At the front of a toy turtle one support must hold both the front wheel and the nodding neck on the base. From the wheel's axis on the middle plane, the neck's axis is 18 mm ahead and 7.5 mm up, and the base's top face 3.2 mm down; both turn on fixed pins with a 2.4 mm shank on the right and a 1.8 mm end on the left. The wheel is 15 mm across and 2.4 mm wide with a hub 19.5 mm long, the neck is 19.2 mm wide, and the neck's lever, 4 mm wide and 0.8 mm thick, hangs down through the base 14 mm ahead, swings 6 degrees each way and should be stopped 1.5 degrees beyond; the base, of 0.3 mm sheet, has slots 3.3 mm wide and 0.8 mm fore and aft, 10.5 mm behind and 22 mm ahead. Rough play puts up to 36 N on the neck's pin and 30 N on the wheel's, and 100,000 are needed a year.

Two parallel walls on a common floor hold both pins in line, so the bracket is a channel of 0.5 mm DC01 steel, pierced, blanked and bent in a press. The walls are 19.8 mm apart inside: 0.15 mm a side for the wheel's hub and 0.3 mm for the neck.

They are low along the wheel and rise to ears only at the neck, where the axis is higher. The left holes are 1.9 mm and the right ones 2.5 mm, so each pin goes in from the right and shoulders against the left wall.

The floor has a 16 × 5 mm opening for the wheel. A second slot, about 6.9 mm long and 2.3 mm wide, lets the lever's tail swing, and its ends are the stops, so no extra piece is needed.

A 3 mm tab at each end passes the base's slot and folds back under it. They lie far apart, which helps against the neck's fore-and-aft load.

The part in FreeCAD (millimetres):

```python
"""Bracket. X forward, y to the left, z up from the ground; the wheel's axis is at x = 40, z = 7.5, and the middle plane at y = 0."""

import math
import FreeCAD as App
import Part
from FreeCAD import Vector

TIN = 0.3
BASE_Z = 4  # underside of the base
DECK = BASE_Z + TIN  # top of the base's floor
TAB_WIDTH = 3
TAB_FOLD = 3
MODULE = 0.6
MAIN_TEETH = 48
PINION_TEETH = 10
ARBOR = (4, 19.5)  # x, z of the key
FIRST_CENTRES = MODULE * (MAIN_TEETH + PINION_TEETH) / 2
CRANK_BEARING = 170  # degrees from +x, seen from the arbor
CRANK = (ARBOR[0] + FIRST_CENTRES * math.cos(math.radians(CRANK_BEARING)), ARBOR[1] + FIRST_CENTRES * math.sin(math.radians(CRANK_BEARING)))
NECK = (58, 15)
FRONT_X = 40
FRONT_D = 15
FRONT_WIDTH = 2.4
FRONT = (FRONT_X, FRONT_D / 2)
BRACKET_T, BRACKET_BEND, BRACKET_INSIDE, BRACKET_FROM, BRACKET_TO, BRACKET_WALL, BRACKET_EAR = 0.5, 0.3, 9.9, 30.5, 61, 10.2, 3
PIN_D = 2.4
PIN_TENON = 1.8
LEVER_T = 0.8
LEVER_EYE = (45.5, 34)
LEVER_X = 54
LEVER_WIDTH = 4
NOD_SPARE = 1.5  # degrees from each end of the nod to its stop
THROW = 2.2
CRANK_ANGLE = 100
CRANK_PIN_AT = (CRANK[0] + THROW * math.cos(math.radians(CRANK_ANGLE)), CRANK[1] + THROW * math.sin(math.radians(CRANK_ANGLE)))
LINK_SPAN = math.dist(CRANK_PIN_AT, LEVER_EYE)


def side(y):
    """The placement at y that stands a face drawn in XY upright, with the product's x and z as its axes."""
    return App.Placement(Vector(0, y, 0), App.Rotation(Vector(1, 0, 0), 90))


def rounded(corners, radii):
    """The face in XY with these corners, each rounded to its radius; 0 leaves a corner sharp."""
    points = [Vector(c[0], c[1], 0) for c in corners]
    arcs, starts, ends = [], [], []
    for i, (corner, radius) in enumerate(zip(points, radii)):
        if radius == 0:
            arcs.append(None)
            starts.append(corner)
            ends.append(corner)
            continue
        back = (points[i - 1] - corner).normalize()
        on = (points[(i + 1) % len(points)] - corner).normalize()
        half = back.getAngle(on) / 2
        start = corner + back * (radius / math.tan(half))
        end = corner + on * (radius / math.tan(half))
        middle = corner + (back + on).normalize() * (radius / math.sin(half) - radius)
        arcs.append(Part.Arc(start, middle, end).toShape())
        starts.append(start)
        ends.append(end)
    edges = []
    for i, arc in enumerate(arcs):
        if arc:
            edges.append(arc)
        edges.append(Part.LineSegment(ends[i], starts[(i + 1) % len(points)]).toShape())
    return Part.Face(Part.Wire(edges))


def strip(line, thickness, radius):
    """The section of sheet bent square along a centre line, with that inner radius."""
    points = [Vector(p[0], p[1], 0) for p in line]
    ways = [(b - a).normalize() for a, b in zip(points, points[1:])]
    normals = [Vector(-w.y, w.x, 0) for w in ways]
    offsets = [normals[0]] + [a + b for a, b in zip(normals, normals[1:])] + [normals[-1]]
    turns = [a.cross(b).z for a, b in zip(ways, ways[1:])]
    left = [p + o * (thickness / 2) for p, o in zip(points, offsets)]
    right = [p - o * (thickness / 2) for p, o in zip(points, offsets)]
    left_radii = [0] + [radius if t > 0 else radius + thickness for t in turns] + [0]
    right_radii = [0] + [radius if t < 0 else radius + thickness for t in turns] + [0]
    return rounded(left + right[::-1], left_radii + right_radii[::-1])


def opening(x, length, width, radius):
    """The cutter for a rounded opening in the bracket's floor, centred at x."""
    corners = [(x - length / 2, -width / 2), (x + length / 2, -width / 2), (x + length / 2, width / 2), (x - length / 2, width / 2)]
    return rounded(corners, [radius] * 4).translated(Vector(0, 0, DECK)).extrude(Vector(0, 0, BRACKET_T))


def front_opening():
    return (FRONT_D + 1, FRONT_WIDTH + 2.6)


def lever_slot():
    """Middle and length of the slot in the bracket whose ends stop the lever's tail just past the nod."""
    angles = [math.radians(a) for a in (NOD_RANGE[1] + NOD_SPARE, NOD_RANGE[0] - NOD_SPARE)]
    ends = [NECK[0] + (LEVER_X + way * LEVER_WIDTH / 2 - NECK[0]) / math.cos(a) + (DECK - NECK[1]) * math.tan(a) for way, a in zip((-1, 1), angles)]
    return sum(ends) / 2, ends[1] - ends[0]


def bracket_wall():
    """Corners (x, z) of a side wall of the bracket."""
    return [(BRACKET_FROM, DECK), (BRACKET_TO, DECK), (BRACKET_TO, NECK[1] + BRACKET_EAR), (NECK[0] - BRACKET_EAR, NECK[1] + BRACKET_EAR), (NECK[0] - 3 * BRACKET_EAR, BRACKET_WALL), (BRACKET_FROM, BRACKET_WALL)]


def bracket_tab_line(end, way, folded):
    """The centre line (x, z) of the tab at one end of the bracket."""
    x, top, under = end + way, DECK + BRACKET_T / 2, BASE_Z - BRACKET_T / 2
    return [(end, top), (x, top), *([(x, under), (x - way * TAB_FOLD, under)] if folded else [(x, under - TAB_FOLD + 0.25)])]


def pin_hole(way):
    """The left wall (1) takes a pin's tenon, and the right wall (-1) its shank."""
    return (PIN_TENON if way > 0 else PIN_D) + 0.1


def nod(reach):
    """The neck's angle, nose down, when the lever's eye is that far from the crank shaft."""
    arm, gap = math.dist(NECK, LEVER_EYE), math.dist(NECK, CRANK)
    opening = lambda d: math.degrees(math.acos((arm * arm + gap * gap - d * d) / (2 * arm * gap)))
    return opening(reach) - opening(math.dist(CRANK, LEVER_EYE))


NOD_RANGE = [math.floor(10 * nod(LINK_SPAN - THROW)) / 10, math.ceil(10 * nod(LINK_SPAN + THROW)) / 10]
folded = True

y, z = BRACKET_INSIDE + BRACKET_T / 2, DECK + BRACKET_T / 2
wall = rounded(bracket_wall(), [0, 0, 2, 2, 2, 2])
wall.Placement = side(2 * y)
bracket = wall.extrude(Vector(0, -4 * y, 0))

channel = strip([(-y, 2 * NECK[1]), (-y, z), (y, z), (y, 2 * NECK[1])], BRACKET_T, BRACKET_BEND)
channel.Placement = App.Placement(Vector(BRACKET_FROM - 1, 0, 0), App.Rotation(Vector(1, 1, 1), 120))  # x along y, y along z
bracket = bracket.common(channel.extrude(Vector(BRACKET_TO - BRACKET_FROM + 2, 0, 0)))

for way in (1, -1):
    for pin_x, pin_z in (NECK, FRONT):
        bracket = bracket.cut(Part.makeCylinder(pin_hole(way) / 2, 2 * y, Vector(pin_x, 0, pin_z), Vector(0, way, 0)))

bracket = bracket.cut(opening(FRONT_X, *front_opening(), 1))
bracket = bracket.cut(opening(*lever_slot(), LEVER_T + 1.5, 0.3))

tabs = []
for end, way in ((BRACKET_FROM, -1), (BRACKET_TO, 1)):
    tab = strip(bracket_tab_line(end, way, folded), BRACKET_T, 0.13 if folded else BRACKET_BEND)
    tab.Placement = side(TAB_WIDTH / 2)
    tabs.append(tab.extrude(Vector(0, -TAB_WIDTH, 0)))

result = bracket.multiFuse(tabs).removeSplitter()
Part.show(result)
```
